A small robot often falls on its face. This part shields the lower face and must be quick to replace.

Datum: the neck's turning axis is x = y = 0, +y points back, z = 0 is the face of the neck disc; mm.

- Face: flat front at y = -34.5, cheeks with outer faces at x = ±17.5.
- Each cheek has one M2.5 threaded post at y = -21, z = 9, ending at x = ±19.
- Openings in the face begin at z = 19 and stay free.
- The head turns 90 degrees each way over the chest, whose screw heads reach z = 0; at the sides the chest rises higher, so everything must stay within 50 of the neck axis.
- The robot weighs 2 kg. Dry rooms.
- 500 a year.

A U-shaped band round the face needs only the two posts. It is 1.5 mm 5052 aluminium, cut flat and folded twice, so a bent one is cheap to replace: two screws, and it slides off forward.

The front of the band lies directly on the face, so a knock passes into the face plate and the screws are spared. The sides stand at x = ±19, flat on the ends of the posts.

The lower edge is at z = 3, which clears the chest's screw heads by 3 mm as the head turns. The front is 8 mm high. Behind it the sides rise to z = 15, which gives the screw holes more metal above them and still leaves the face's openings free. The corners pass about 40 mm from the neck axis, well inside the 50 mm allowed.

The model, in FreeCAD:

```python
"""Chin guard."""

import FreeCAD as App
import Part
from FreeCAD import Vector

T = 1.5
BEND = 2 * T
M25_CLEAR = 2.9  # medium fit, for screws that lie across bends
FACE_X = 17.5
FACE_Y = 34.5
CHIN_POST = (3, -21, 9)
CHIN = (3, 11, 15)  # bottom, top of the front, top of the sides
X = Vector(1, 0, 0)


def outline(corners, x):
    """A polygon seen from the side, solid from -x to x; a corner's third number is its radius."""
    points = [Vector(-x, c[0], c[1]) for c in corners]
    solid = Part.Face(Part.makePolygon(points + points[:1])).extrude(X * 2 * x)
    for y, z, radius in (c for c in corners if len(c) == 3):
        middle = Vector(0, y, z)
        edges = [e for e in solid.Edges if e.CenterOfMass.distanceToPoint(middle) < 0.001]
        solid = solid.makeFillet(radius, edges)
    return solid


def bent_block(x, y, low, high, radius, back=0):
    """A block from -x to x and from y to back, with its two upright front edges rounded."""
    block = Part.makeBox(2 * x, back - y, high - low, Vector(-x, y, low))
    edges = [
        e for e in block.Edges
        if abs(e.CenterOfMass.y - y) < 0.001 and abs(abs(e.CenterOfMass.x) - x) < 0.001
        and abs(e.CenterOfMass.z - (low + high) / 2) < 0.001
    ]
    return block.makeFillet(radius, edges)


def head_band(post, low, high, top, side):
    """A U that lies on the face and is screwed to one standoff in each cheek."""
    x, y = FACE_X + post[0], -FACE_Y - T
    band = bent_block(x, y, low - 1, top + 1, BEND)
    band = band.cut(bent_block(x - T, y + T, low - 2, top + 2, BEND - T, back=1))
    band = band.common(outline([(y - 1, low), *side, (y - 1, high)], x + 1))
    hole = Part.makeCylinder(M25_CLEAR / 2, 2 * x + 2, Vector(-x - 1, post[1], post[2]), X)
    return band.cut(hole).removeSplitter()


low, high, top = CHIN

result = head_band(CHIN_POST, low, high, top, [(-12, low, 2), (-8, top, 1.5), (-24, top, 2), (-29, high, 2)])
Part.show(result)
```
